People haul this pool cleaner out of the water by a loop at its tail, and you are designing the loop. Take the shell's top face as z 0, mid-plan as origin and the tail as +y.

The shell is 2.5 mm thick there, with 3.2 mm holes at (±94.5, 21), (±92, 57) and (±88, 82). The loop meets the shell's brow at y 4 on the right and y 11 on the left, where a fin needs the space. It leaves the shell at about y 112 and may reach y 175 and z 25. A welded strip, 2.6 mm thick, will close it from below.

The pull is 60 N at y 165, z 17, mostly backward: 0.4 up for 1 aft. The robot has to sink, so no air may stay inside. Expect sun, chlorine and wet hands. Make it for 30,000 robots a year, one each.

The pull splits into 56 N aft and 22 N up. About the front edge that is 22 × 161 − 56 × 17 = 2,600 N mm, so the rearmost two of six screws are pulled by about 11 N each, with 56 / 6 = 9 N across. Thread-forming screws in 6 mm bosses carry that easily.

A solid grip would sink and cool slowly in the mould. I make the loop hollow in ASA, 3.2 mm thick and open below, so that it draws off a simple core. The strip then closes the section for bending. Six thin ribs from the grip's outer wall give the strip something to bear on between its edges.

The underside is flat on the shell as far as y 112. From there it rises by 0.19 mm per millimetre, which gives the fingers more room at the grip. Four 2.5 mm holes through the top, two along the arms and two near the grip, let the air out of the arms. A fifth at (0, 164), where the hollow is highest, does the same for the grip. Ribs right across the grip would shut about 2 ml of air into five pockets, four of which no hole meets, so each rib stops about 2 mm short of the grip's inner wall, over its full height, and the air runs past them to that hole. The front ends keep 0.3 mm from the shell.

CAD program (CadQuery, mm):

```python
"""Handle. The shell's top face, z 0 in the brief, is at z 138 here; x and y are the brief's."""

import math
import cadquery as cq

PANEL = 2.6  # strip that closes the grip from below
GAP = 0.3  # between mouldings
DRAFT, LEAST_DRAFT = math.tan(math.radians(0.7)), math.tan(math.radians(0.52))
PILOT_D = 2.3
PLATE_Z = 138
SEAM_Y, FIN_SEAM_Y = 4, 11  # where the handle begins, on the right and on the fin's side
HANDLE = [((113.3, -5), (90.7, -5), 9, 151, 158), ((111, 24), (89.7, 23), 9, 149.5, 156.5), ((107.5, 54), (88, 52), 9, 148.5, 154.5), ((100, 84), (83.5, 80), 6.5, 149, 152.5), ((89, 112), (75.5, 107), 3, 150.5, 152),
          ((78, 138), (65.5, 133), 2, 153.5, 154.5), ((64, 160), (55, 150), 2, 156, 156.5), ((38, 169.5), (36, 156), 2, 157.5, 158), ((0, 172), (0, 158.5), 2, 158, 158.5)]
GRIP_FROM, GRIP_RISE, GRIP_END = 112, 0.19, 170.6  # where its underside leaves the shell, and its slope; a flat land for the gate
HANDLE_VENTS, GRIP_VENT = [(97, 48), (59, 152)], (0, 164)  # the grip's is where its hollow is highest
HANDLE_WALL, GRIP_RIBS = 3.2, [(9, 164), (27, 163), (45, 160.5)]  # x, and the y at which each rib stops, about 2 short of the inner wall, to let air pass
HANDLE_SCREWS = [(side * x, y) for side in (1, -1) for x, y in ((94.5, 21), (92, 57), (88, 82))]


def slab(x0, x1, y0, y1, z0, z1):
    return cq.Workplane("XY", origin=(x0, y0, z0)).box(x1 - x0, y1 - y0, z1 - z0, centered=False)


def screw_boss(length, d, hole=PILOT_D):
    """A round post that widens upward, with the hole for a thread-forming screw from its mouth inward."""
    post = cq.Solid.makeCone(d / 2, d / 2 + length * DRAFT, length)
    mouth = (hole + 0.08) / 2
    return post.cut(cq.Solid.makeCone(mouth, mouth - length * LEAST_DRAFT, length))


def outline(corners, plane, grow=0.0):
    """A closed wire through convex corners (u, v, radius), anticlockwise from a sharp one, grown outward."""
    path = cq.Workplane(plane)
    for i, (u, v, radius) in enumerate(corners):
        here = cq.Vector(u, v)
        come = (here - cq.Vector(*corners[i - 1][:2])).normalized()
        go = (cq.Vector(*corners[(i + 1) % len(corners)][:2]) - here).normalized()
        half_turn = come.getAngle(go) / 2
        out = cq.Vector(come.y + go.y, -come.x - go.x).normalized()
        corner = here + out * (grow / math.cos(half_turn))
        r = max(radius + grow, 0.4) if radius else 0
        start = corner - come * (r * math.tan(half_turn))
        path = path.lineTo(start.x, start.y) if i else path.moveTo(start.x, start.y)
        if r:
            middle = corner - out * (r / math.cos(half_turn) - r)
            end = corner + go * (r * math.tan(half_turn))
            path = path.threePointArc((middle.x, middle.y), (end.x, end.y))
    return path.close().val()


def handle_form(wall):
    """The handle's loop as a solid that reaches below the shell's top, wall inside its outer face."""
    stations = HANDLE + [((-o[0], o[1]), (-i[0], i[1]), *rest) for o, i, *rest in HANDLE[-2::-1]]
    sections = []
    for outer, inner, brow_in, brow_z, top in stations:
        across = cq.Vector(*inner) - cq.Vector(*outer)
        width, low, lean = across.Length, PLATE_Z - 4 - wall, brow_in * 4 / (brow_z - PLATE_Z)
        corners = [(-lean * (1 + wall / 4), low, 0), (width + 0.15, low, 0), (width - 0.4, top, 2.8 if brow_in > 3 else 3), (brow_in, brow_z, 6 if brow_in > 3 else 4)]
        plane = cq.Plane(origin=(*outer, 0), xDir=across, normal=across.cross(cq.Vector(0, 0, 1)))
        sections.append(outline(corners, plane, -wall))
    return cq.Workplane(obj=cq.Solid.makeLoft(sections))


def under_handle(rise):
    """All that lies below the handle's underside, raised by so much."""
    z = PLATE_Z + rise
    return (
        cq.Workplane("YZ", origin=(-130, 0, 0))
        .polyline([(-30, 120), (190, 120), (190, z + GRIP_RISE * (190 - GRIP_FROM)), (GRIP_FROM, z), (-30, z)])
        .close()
        .extrude(260)
    )


def make_handle():
    boss = screw_boss(16, d=6)
    bosses = cq.Workplane("XY", origin=(0, 0, PLATE_Z)).pushPoints(HANDLE_SCREWS).eachpoint(lambda loc: boss.moved(loc), True)
    room = handle_form(HANDLE_WALL).cut(bosses)

    # ribs, on which the strip bears
    rib_height = 170 - PLATE_Z
    spread = 2 * rib_height * DRAFT
    for x, y in GRIP_RIBS:
        for side in (1, -1):
            rib = (
                cq.Workplane("XY", origin=(side * x, y + 10, PLATE_Z))
                .rect(1.4, 20)
                .workplane(offset=rib_height)
                .rect(1.4 + spread, 20 + spread)
                .loft(ruled=True)
            )
            room = room.cut(rib.cut(under_handle(PANEL)))

    # let the air out
    vents = (
        cq.Workplane("XY", origin=(0, 0, 144))
        .pushPoints([GRIP_VENT] + [(side * x, y) for x, y in HANDLE_VENTS for side in (1, -1)])
        .circle(2.5 / 2)
        .extrude(18)
    )
    return (
        handle_form(0)
        .cut(room)
        .cut(under_handle(0))
        .cut(slab(0, 130, -30, SEAM_Y + GAP, 120, 170))
        .cut(slab(-130, 0, -30, FIN_SEAM_Y + GAP, 120, 170))
        .cut(slab(-50, 50, GRIP_END, 190, 120, 170))
        .cut(vents)
    )


result = make_handle()
```
